This member ties together the heads of a weight rack's two rear uprights. It is welded at each end to a plate 70 mm wide and 150 mm tall, which bolts to the upright. The inner faces of the two plates are 1,059 mm apart. Measure heights from the plates' middle: M12 bolts sit 60 mm above and below it, with 24 mm washers and nuts on your side, and a socket must reach them. Each plate has a 13.5 mm hole in its middle.

Weight plates hang on the outer sides of the uprights. With one side full, the upright rocks sideways; allow 0.5 kN·m of bending at one end of your member. Also provide two spare vertical M12 positions, 60 mm either side of mid-length. The rack stands indoors and the owner assembles it, so keep the weight down. We build 1,000 a year.

Bending at the end sets the section. A 50 × 50 × 3 mm box tube has a modulus of about 7,900 mm³, so 0.5 kN·m gives 63 MPa. S235 is ample, and the piece weighs under 5 kg.

The tube's edge is 25 mm from the plates' middle. That leaves 23 mm to the nuts' washers, enough for the weld and a socket.

The tube is sawn square to 1,059 mm, so it fits between the end plates without trimming. The two spare positions are 13.5 mm holes drilled through top and bottom walls. The ends stay open: the hole in each end plate vents and drains the tube. It is MIG-welded to its plates in a jig, then powder-coated.

CAD program (CadQuery, mm):

```python
"""Top crossbar. Its length runs along Z and Y points up; the origin is at mid-length, level with the end plates' middle."""

import cadquery as cq

TUBE, NARROW, CORNER = 75, 50, 5        # sides and corner radius of the box tubes
WALL = 3
THICK = 8
BOLT_HOLE = 13.5
BOLT_PITCH = 120
BOLT_PAIR = (-BOLT_PITCH / 2, BOLT_PITCH / 2)
SPAN = 1150
TOP_END = (SPAN - TUBE) / 2 - THICK
w = NARROW
h = NARROW
start = -TOP_END
end = TOP_END
along_y = BOLT_PAIR

bore = (
    cq.Workplane("XY", origin=(0, 0, start))
    .rect(w - 2 * WALL, h - 2 * WALL)
    .extrude(end - start)
    .edges("|Z")
    .fillet(CORNER - WALL)
)

bolt_holes = (
    cq.Workplane("XZ")
    .pushPoints([(0, z) for z in along_y])
    .circle(BOLT_HOLE / 2)
    .extrude(h, both=True)
)

tube = (
    cq.Workplane("XY", origin=(0, 0, start))
    .rect(w, h)
    .extrude(end - start)
    .edges("|Z")
    .fillet(CORNER)
    .cut(bore)
    .cut(bolt_holes)
)

result = tube
```
